- Left hand of a table-top robot. It has no drive of its own; it must read as a hand in a wave and carry small things.
- Datum: centre of the underside of the elbow's web; x outward from the body, y to the back, z up.
- Elbow web: 2 mm thick, 24 mm across in x, with 2.7 mm holes on a 7 mm grid out to x = ±7 and y = ±14, and a 7.2 mm hole in the centre. M2 × 4 screws come down through it.
- Load: 100 g, taken 67 mm below the datum, with the arm hanging or held straight out. The robot also falls on its hands.
- Students handle it, so no sharp edges.
- 2,000 a year.

A hand without a drive can still hold things if it is shaped as a hook. I bend it from one 2 mm strip of 5052 aluminium, 52 mm wide: a flange under the web, a back 55 mm long on the outer side, then fingers turned inward by 36° and tips by 110°. Tips turned by only 84° would end almost level, but they would fall 6° toward their free ends, and 13° in the walk, which turns the hand 7° outward. Only friction would then keep a loop or a light object on them. At 110° the tips rise 20° toward their ends, and still 13° in the walk, so a loop slides into the bend and not off the hand.

With the arm straight out, 1 N at 67 mm bends the strip by 67 N mm, only 2 MPa. The thickness is there for the threads: four tapped M2 holes with five turns each, so no nuts are needed.

The thumb is part of the same blank, folded inward from the front edge. A 2 mm notch at each end of its bend keeps the sheet from tearing there.

At 2,000 a year, laser cutting and four bends need no special tool. Corners are rounded at 3 and 4 mm, and the part is tumbled and powder coated for the students' fingers.

CAD program (FreeCAD, mm):

```python
"""Hand left. Hangs under the elbow's fork: the origin in the middle of its web, x outward, z up."""

import math
import FreeCAD as App
import Part
from FreeCAD import Vector

WHITE_T = 2  # forks, holders, hands, feet
HORN_PCD = 14
FORK_W = 24
GRID = HORN_PCD / 2
HAND_W, HAND_BACK, FINGER_L, FINGER_ANGLE, TIP_L, TIP_ANGLE = 52, 55, 24, 36, 12, 110  # the tips rise toward their ends, so that a loop stays on
THUMB = [(0, 18), (8, 18), (24, 52), (15, 57), (6, 46), (0, 46)]  # inward from the back of the hand, down from the wrist
THUMB_RELIEFS = [THUMB[0][1] - WHITE_T / 2, THUMB[-1][1] + WHITE_T / 2]  # a notch at each end of the thumb's bend
HAND_SCREWS = [(0, -2 * GRID), (0, 2 * GRID), (-GRID, -GRID), (-GRID, GRID)]


def strip(path, t):
    """Section of a strip whose outer face follows the path, turning right at each bend."""
    outer = [Vector(*point) for point in path]
    normals = [(b - a).normalize().cross(Vector(0, 0, 1)) for a, b in zip(outer, outer[1:])]
    inner = [p + (m + n) * (t / (1 + m.dot(n))) for p, m, n in zip(outer, normals[:1] + normals, normals + normals[-1:])]
    bends = len(path) - 2
    return rounded(inner + outer[::-1], [0] + [t] * bends + [0, 0] + [2 * t] * bends + [0])


def rounded(points, radii):
    """Face of a polygon with a radius for each corner, 0 for a sharp one."""
    corners = []
    for before, p, after, r in zip(points[-1:] + points[:-1], points, points[1:] + points[:1], radii):
        if r == 0:
            corners.append([p])
            continue
        a = (before - p).normalize()
        b = (after - p).normalize()
        half = a.getAngle(b) / 2
        length = r / math.tan(half)
        middle = p + (a + b).normalize() * (r / math.sin(half) - r)
        corners.append([p + a * length, middle, p + b * length])
    edges = []
    for corner, following in zip(corners, corners[1:] + corners[:1]):
        if len(corner) == 3:
            edges.append(Part.Arc(*corner).toShape())
        edges.append(Part.LineSegment(corner[-1], following[0]).toShape())
    return Part.Face(Part.Wire(edges))


back = FORK_W / 2
knuckle = Vector(back, -HAND_BACK, 0)
joint = knuckle + App.Rotation(Vector(0, 0, 1), -FINGER_ANGLE).multVec(Vector(0, -FINGER_L, 0))
tip = joint + App.Rotation(Vector(0, 0, 1), -TIP_ANGLE).multVec(Vector(0, -TIP_L, 0))

section = strip([(-back, 0), (back, 0), knuckle, joint, tip], WHITE_T)
section.rotate(Vector(0, 0, 0), Vector(1, 0, 0), 90)
section.translate(Vector(0, -HAND_W / 2, 0))
hand = section.extrude(Vector(0, HAND_W, 0))
corners = [e for e in hand.Edges if abs(e.Length - WHITE_T) < 0.01]
wrist = [e for e in corners if e.CenterOfMass.x < 1 - back and e.CenterOfMass.z > -3]
fingers = [e for e in corners if e.CenterOfMass.x < tip.x + 1 and e.CenterOfMass.z < tip.y + 2.5]
hand = hand.makeFillet(3, wrist + fingers)
for x, y in HAND_SCREWS:
    hand = hand.cut(Part.makeCylinder(1, WHITE_T, Vector(x, y, -WHITE_T)))  # tapped M2
for down in THUMB_RELIEFS:
    center = Vector(back, (WHITE_T - HAND_W) / 2, -down)
    up = Vector(0, 0, WHITE_T / 2)
    out = Vector(0, -WHITE_T, 0)
    end = Part.Arc(center + up, center + Vector(0, WHITE_T / 2, 0), center - up).toShape()
    sides = Part.makePolygon([center - up, center - up + out, center + up + out, center + up])
    notch = Part.Face(Part.Wire([end] + sides.Edges))
    hand = hand.cut(notch.extrude(Vector(-WHITE_T, 0, 0)))

front = -HAND_W / 2 - 2 * WHITE_T
thumb = strip([(back, 1 - HAND_W / 2), (back, front), (-HAND_W, front)], WHITE_T).extrude(Vector(0, 0, -2 * HAND_BACK))
points = [Vector(back - inward, -HAND_W, -down) for inward, down in THUMB]
outline = rounded(points, [0, 4, 4, 4, 4, 0])
thumb = thumb.common(outline.extrude(Vector(0, 2 * HAND_W, 0)))

result = thumb.fuse(hand).removeSplitter()
Part.show(result)
```
